An electronics drawer runs on two telescopic runners below a machine deck. Design the piece that hangs a runner from the deck. There are two for each runner, so 80 a year.

Datum: the deck's underside, midway between two M6 screws that come down through the deck at y = ±10 and reach about 12 mm below it. The runner lies along y, with its back in the plane x = -15. It has four M5 threads there, at y = ±13 and z = -135 and -155. Their screws must be driven from the +x side.

With the drawer pulled out and someone leaning on it, the front hanger carries 250 N downward. Expect sideways knocks of 100 N at the runner. Keep within 45 mm of the runner's back and 60 mm along y.

The runner hangs 145 mm down, so sideways stiffness decides the shape. A plain web of 8 x 40 mm would give 0.33 mm under a 100 N knock (105 mm below the head, 100 x 105³ / 3EI). A 12 mm rib behind the web makes the section about 26 times stiffer where the rib has its full depth.

The rib runs between the two columns of screws, so each M5 head can be reached from the far side. It tapers toward the foot, where the bending moment fades. A solid head 40 mm high, 30 x 40 mm in plan, takes two M6 threads, 14 mm deep.

I mill it from 6061 from both sides. The inside corners have a 7 mm radius, which a stout cutter leaves. The holes are drilled in a jig. Eighty a year wouldn't repay a casting pattern and its machining.

The model, in build123d:

```python
"""Hanger. A web for the runner on its -x side, stiffened by a rib that tapers toward the foot."""

import math
from functools import cache
from build123d import *

DOWN = (0, 0, -1)
RIGHT = (1, 0, 0)
SIDES = (-1, 1)
CUT = Mode.SUBTRACT


def grid(us, vs):
    return [(u, v) for u in us for v in vs]


def both(size, middle=0):
    return [middle - size, middle + size]


def at_x(x, points):
    return [(x, y, z) for y, z in points]


def at_z(z, points):
    return [(x, y, z) for x, y in points]


def shifted(points, u, v):
    return [(a + u, b + v) for a, b in points]


PITCH = {2.5: 0.45, 3: 0.5, 4: 0.7, 5: 0.8, 6: 1, 8: 1.25, 10: 1.5, 12: 1.75}
CLEAR = {2.5: 2.9, 3: 3.4, 4: 4.5, 5: 5.5, 6: 6.6, 8: 9}
DRILL_POINT = 118
DECK_Z = 1155
DECK_T = 25
DRAWER_AT = (187, -365, 838)
RUNNER_Z = 147
HANGER = (30, 40, 168)
HANGER_SCREWS = both(10)
HANGER_HEAD, HANGER_WEB, HANGER_RIB, HANGER_SLOPE, WEB_SCREWS = 40, 8, 12, 50, grid(both(13), both(10))


def aimed(points, way):
    """A place at each point whose -z runs along way."""
    return [Plane(p, z_dir=-Vector(way)).location for p in points]


def across_y(y):
    """Sketch in x and z; extrudes toward the front."""
    return Plane.XZ.offset(-y)


def rods(points, way, d, length, mode=Mode.ADD):
    with Locations(*aimed(points, way)):
        Cylinder(d / 2, length, align=(Align.CENTER, Align.CENTER, Align.MAX), mode=mode)


def holes(points, way, d, depth):
    rods(points, way, d, depth, CUT)


def prism(plane, corners, amount, mode=Mode.ADD):
    """An outline of corners (u, v) or (u, v, radius), extruded from a plane."""
    with BuildSketch(plane) as sketch:
        with BuildLine():
            Polyline(*[c[:2] for c in corners], close=True)
        make_face()
        for u, v, radius in (c for c in corners if len(c) == 3):
            fillet(sketch.vertices().sort_by_distance((u, v, 0))[0], radius)
    extrude(sketch.sketch, amount, dir=plane.z_dir, mode=mode)


@cache
def turned(*profile):
    """The solid of a profile (radius, z) about z."""
    with BuildPart() as part:
        with BuildSketch(Plane.XZ):
            with BuildLine():
                Polyline(*profile, close=True)
            make_face()
        revolve(axis=Axis.Z)
    return part.part


def revolved(points, way, profile, mode=Mode.ADD):
    with Locations(*aimed(points, way)):
        add(turned(*profile), mode=mode)


def tap_drill(m):
    return round(m - PITCH[m] + 0.001, 1 if m > 2.5 else 2)


def tapped(points, way, m, depth):
    """Blind threads, with the drill's run-out and point."""
    r, end = tap_drill(m) / 2, depth + 2 * PITCH[m]
    revolved(points, way, [(0, 0), (m / 2, 0), (m / 2, -depth), (r, -depth), (r, -end), (0, -end - r / math.tan(math.radians(DRILL_POINT / 2)))], CUT)


HANGER_SIDE_SCREWS = shifted(WEB_SCREWS, 0, DRAWER_AT[2] + RUNNER_Z - DECK_Z + DECK_T)

w, d, h = HANGER
web = HANGER_WEB - w / 2
with BuildPart() as part:
    prism(across_y(d / 2), [(-w / 2, 0), (-w / 2, -h), (web, -h), (w / 2, HANGER_SLOPE - h), (w / 2, 0)], d)
    for s in SIDES:
        prism(across_y(s * d / 2), [(web, -HANGER_HEAD, 7), (web, -h), (w, -h), (w, -HANGER_HEAD)], s * (d - HANGER_RIB) / 2, CUT)
    tapped(at_z(0, grid([0], HANGER_SCREWS)), DOWN, 6, 14)
    holes(at_x(-w / 2, HANGER_SIDE_SCREWS), RIGHT, CLEAR[5], HANGER_WEB)

result = part.part
```
